The top board of a tall display cabinet also holds the ties that keep it from falling forward. 3,000 a year; dry room.

Take x from the middle and y forward from the rear line. The board rests on two side walls centred at x = ±625, each with cams for bolts at y = 60 and 200 and 8 mm dowels at y = 92 and 168. It also rests on a cross board between them, at y = 229 to 247. Corner posts reach x = ±652 and y = 285, and door handles reach y = 290; the top should cover them all.

Two steel wall brackets lie on it, centred at x = ±480. Each has a 2 mm thick leg held by two 4 x 16 screws, 20 mm apart, at y = 30. The wall pulls each bracket backwards with 78 N, 31 mm above the board. The brackets' uprights stand against the wall, at least 6 mm behind the rear line; no part of the board may stand behind that line.

The bracket screws are the first concern. A pull of 78 N at 31 mm height tips the bracket over the board's rear edge, 30 mm behind the screws, so the pair is lifted with about 81 N, 40 N each. In 25 mm MDF they get 2.8 mm pilots 15 deep, with 10 mm left below.

The thickness also helps the rear edge, which spans 1,232 mm between the side walls with no support. As a free beam, the whole board would sag about 2 mm under its own 7 kg; the cross board props the front.

At 1,326 x 294 mm it overhangs the posts by 11 mm at each end and 9 in front, and covers the handles by 4. The cam bolts' 5 mm pilots and the 8 mm dowel holes enter the underside, 12 deep, so the only holes above are the brackets'. It is routed, bored and painted anthracite.

CAD program (OpenSCAD, mm):

```openscad
// Hutch top. The origin is the board's centre; y points back to the wall, opposite to the brief's y.

$fn = 96;

HALF_WIDTH = 663;
HUTCH_DEPTH = 294;
THICK = 25;
BOARD = 18;
OPENING = 577;  // to the inner edge of the front posts
POST_W = 75;
OUTER = OPENING + POST_W;
SIDE_OUT = OUTER - BOARD;
SIDE_IN = SIDE_OUT - BOARD;
SIDE_X = SIDE_IN + BOARD / 2;
BOLT_PILOT = 5;
DOWEL_D = 8;
FACE_DEPTH = 12;
HUTCH_ROW = [[-60, -200], [-92, -168]];  // cams, then dowels
FLANGE_SCREW_LENGTH = 16;
FLANGE_SCREW_PILOT = 2.8;
BRACKET_X = 480;
BRACKET_W = 40;
BRACKET_T = 2;
BRACKET_HOLE = 36;
WALL_Y = 6;
SIDES = [-1, 1];
eps = 0.01;

cams = [for (s = SIDES, y = HUTCH_ROW[0]) [s * SIDE_X, y]];
dowels = [for (s = SIDES, y = HUTCH_ROW[1]) [s * SIDE_X, y]];
bracket_seats = [
    for (s = SIDES, x = [-BRACKET_W / 4, BRACKET_W / 4])
        [s * BRACKET_X + x, WALL_Y - BRACKET_HOLE]
];

// y is measured from the back edge of the board
module underside_holes(points, d) {
    translate([0, HUTCH_DEPTH / 2, -THICK / 2 - eps])
        for (p = points)
            translate(p) cylinder(d = d, h = FACE_DEPTH + eps);
}

module bracket_pilots() {
    depth = FLANGE_SCREW_LENGTH + 1;
    translate([0, HUTCH_DEPTH / 2, THICK / 2 + BRACKET_T - depth])
        for (p = bracket_seats)
            translate(p) cylinder(d = FLANGE_SCREW_PILOT, h = depth);
}

// In the board that the sides butt against: dowel holes, and pilots for the bolts.
module top() {
    difference() {
        cube([2 * HALF_WIDTH, HUTCH_DEPTH, THICK], center = true);
        underside_holes(dowels, DOWEL_D);
        underside_holes(cams, BOLT_PILOT);
        bracket_pilots();
    }
}

top();
```
